- Lifts and turns the food in a rotating stir-fry pot, at 5 to 40 rpm, with up to 10 kg in the pot.
- It is fixed inside the pot, which is stainless 430, blackened and oiled. The pot is 210 mm in radius and 427 mm deep. Its floor is flat out to 84 mm radius and meets the wall in a 126 mm corner radius.
- Food at the middle of the floor must move too, and the mouth must stay free for pouring.
- Worst load: a ladle gets caught and the drive pushes with 300 N on the free edge, spread over about 100 mm.
- Up to 250 °C, with oil, salt and scraping by hand. No crevices or sharp corners.
- Yearly quantity: 300.

The blade is a flat piece standing in a plane through the pot's axis, so one laser cut gives its outline and nothing is bent. Its outer edge copies the pot's section, with the 126 mm corner, so it can be welded all along without a gap.

It is 43 mm high. The caught ladle gives 300 N × 43 mm = 13 N m at the weld; over 100 mm of 3 mm sheet the section modulus is 150 mm³, so the stress is 86 MPa. Stainless 430, the pot's own material, expands with the pot and blackens the same way.

The blade starts 54 mm below the mouth and runs 15 mm past the middle of the floor, so the food there is moved too. The inner edge follows the corner at 83 mm radius, and both ends are rounded, 15 and 30 mm, for the scraper and the hand. Those radii are in the outline only: alone, they would leave the sheet's own edges square, as the laser cuts them, and able to cut a hand that scrapes the pot. So both edges are rounded to 1 mm along the inner side and the two ends, before the blade is welded in; the side that is welded stays square.

The model, in build123d:

```python
"""Blade. Follows the pot from near its mouth to just past the middle of its floor.

z is the pot's axis and rises toward the mouth: the floor is at z = -62, the mouth at z = 365.
"""

from build123d import *

POT_R = 210
POT_FLAT = 84
POT_FLOOR = -62
KNUCKLE = POT_R - POT_FLAT  # radius from floor to wall
BLADE_H, BLADE_T, BLADE_FRONT, BLADE_END = 43, 3, 311, -15
BLADE_ROUND = 1  # on the sheet's edges that the scraper and the hand meet


def rounded_outline(corners):
    """A polygon whose corners (x, y, radius) are rounded."""
    with BuildSketch() as outline:
        with BuildLine():
            Polyline(*[c[:2] for c in corners], close=True)
        make_face()
        for x, y, radius in (c for c in corners if len(c) == 3):
            fillet(outline.vertices().sort_by_distance((x, y, 0))[0], radius)
    return outline.sketch


inner, top = POT_R - BLADE_H, POT_FLOOR + BLADE_H
with BuildPart() as blade:
    extrude(Plane.YZ * rounded_outline([(POT_R, BLADE_FRONT), (inner, BLADE_FRONT, 15), (inner, top, KNUCKLE - BLADE_H), (BLADE_END, top, 30), (BLADE_END, POT_FLOOR), (POT_R, POT_FLOOR, KNUCKLE)]),
            amount=BLADE_T / 2, both=True)
    free = blade.faces().filter_by(lambda face: face.normal_at().Z - face.normal_at().Y > 0.5)  # the inner side and both ends, which face away from the pot
    fillet(free.edges().filter_by(Axis.X, reverse=True), BLADE_ROUND)

result = blade.part
```
